One conductor links the star point above a transformer's coils to the neutral cable lug below them, and carries up to 278 A, or 6.2 kA for 2 s in a short. Taking heights from its M8 bolt in the terminal board and distances forward from the core's middle, the star bar's front edge is at 188 mm, from 370 to 376 mm up, and the board's front is at 212 mm, with its edges 18 mm above and below the bolt. The lug has two 14.3 mm holes for M12 bolts, 44.45 mm apart with the lower one 87 mm down, and screws tightened to 31 N m; an earthing cable with an M8 ring lug joins above the board, the cabinet's front cover is at 266 mm, the coil behind reaches forward to 154 mm and from the bolt's height to 356 mm up, the air warms from 40 °C below to about 94 °C above, and 300 are made a year.

The star bar's edge and the board's face are 24 mm apart in depth, so a straight bar can't lie against both. This one is joggled back by 24 mm over 40 mm of height, between the earthing hole and the coil's hot upper half. Its top then also stands 72 mm from the cover instead of 48.

I use 40 x 6 mm flat bar in 6101-T6, which conducts well and is hard enough for bolted lugs: 278 / 240 = 1.2 A/mm². It is cropped, bent and drilled in a jig. The top is welded to the star bar's edge and runs 8 mm past it to give the weld a land.

The lower end is a standard two-hole pad. Its face and the one round the earthing cable's hole are tinned, because bare aluminium oxidises under a lug. The earthing cable's hole is 40 mm above the board's bolt, where a 24 mm washer behind the bar clears the board by 10 mm. A lug screw's 31 N m puts about 20 MPa on the section through a pad hole.

The model, in build123d:

```python
"""Neutral riser. Brings the star point down past its bolt in the board (z = 0) to the NEMA two-hole pad X0; its top stands back, out of the cover's way."""

from collections import namedtuple
from build123d import *

CLEAR = {4: 4.5, 6: 6.6, 8: 9, 10: 11, 12: 13.5}
WALL_T = 2
FOOT_H = 94
FLOOR_Z = FOOT_H + WALL_T
LEG_W = 85
WINDOW_H = 380
CORE_H = WINDOW_H + 2 * LEG_W
PAD_T = 10
RAIL_H = 60
RAIL_Z = FLOOR_Z + PAD_T
RAIL_TOP = RAIL_Z + RAIL_H
POST_H = 110
FRAME_Z0 = RAIL_TOP + POST_H
CLAMP_H = 80
CLAMP_PROUD = 13
LOWER_CLAMP_Z = FRAME_Z0 + CLAMP_H / 2
CORE_Z0 = FRAME_Z0 + CLAMP_PROUD
CORE_ZM = CORE_Z0 + CORE_H / 2
UPPER_CLAMP_Z = 2 * CORE_ZM - LOWER_CLAMP_Z
SEAT_Z1 = UPPER_CLAMP_Z - CLAMP_H / 2
BAR_W, BAR_T, BAR_BEND = 40, 6, 15
WELD_LAND = 8  # from a bar's end to the edge of what it is welded to
NEMA_HOLE, NEMA_PITCH, NEMA_END = 14.3, 44.45, 16  # NEMA CC 1 two-hole pad
NEMA_DRILL = 14.25  # the stock drill nearest to 9/16 in
PAD_FACE_Y = -218
BOARD_Z = 386
SUPPORT_T = 10
NEUTRAL_Y, NEUTRAL_Z = -168, SEAT_Z1 - SUPPORT_T - BAR_T  # the star bar's middle and underside
BOND_RISE = 40
RISER_JOGGLE = (70, 110)
Lug = namedtuple("Lug", "width height tongue tail neck barrel bore bore_xs screw screw_l hole holes")
X_LUG = Lug(width=44, height=28, tongue=8, tail=NEMA_END, neck=18, barrel=30, bore=16, bore_xs=(-11, 11), screw=16, screw_l=16,
            hole=NEMA_HOLE, holes=(0, NEMA_PITCH))  # for two cables of up to 250 kcmil, 14.6 over the strands
BENDING_SPACE = 155  # from a large lug's mouth to the bare floor; NEC 312.6(A) asks 152 for two cables of 3/0 AWG to 250 kcmil
X_LUG_Z = FLOOR_Z + BENDING_SPACE + X_LUG.neck + X_LUG.barrel
PAD_HOLE_ZS = [X_LUG_Z + z - BOARD_Z for z in X_LUG.holes]  # from the board's bolts
PAD_END = PAD_HOLE_ZS[0] - NEMA_END


def bent(path, t, radius=None):
    """Section of sheet t thick that lies to the left of a path; the inside radius is t, unless one is given."""
    radius = radius or t
    points = [Vector(*p) for p in path]
    ways = [(b - a).normalized() for a, b in zip(points, points[1:])]
    lefts = [Vector(-w.Y, w.X) for w in ways]
    mitres = [lefts[0], *((a + b) / (1 + a.dot(b)) for a, b in zip(lefts, lefts[1:])), lefts[-1]]
    others = [p + m * t for p, m in zip(points, mitres)]
    with BuildSketch() as section:
        Polygon(*points, *others[::-1], align=None)
        for a, b, near, far in zip(ways, ways[1:], points[1:], others[1:]):
            inside, outside = (far, near) if a.cross(b).Z > 0 else (near, far)
            fillet(section.vertices().sort_by_distance(inside)[0], radius)
            fillet(section.vertices().sort_by_distance(outside)[0], radius + t)
    return section.sketch


top_y, (low, high) = NEUTRAL_Y - BAR_W / 2 - BAR_T, RISER_JOGGLE
path = [(top_y, NEUTRAL_Z + BAR_T + WELD_LAND - BOARD_Z), (top_y, high), (PAD_FACE_Y, low), (PAD_FACE_Y, PAD_END)]
with BuildPart() as riser:
    extrude(Plane.YZ * bent(path, BAR_T, BAR_BEND), BAR_W / 2, both=True)
    with Locations(Plane.XZ, Plane.XZ * Pos(0, BOND_RISE)):
        Hole(CLEAR[8] / 2)
    with Locations(*[Plane.XZ * Pos(0, z) for z in PAD_HOLE_ZS]):
        Hole(NEMA_DRILL / 2)

result = riser.part
```
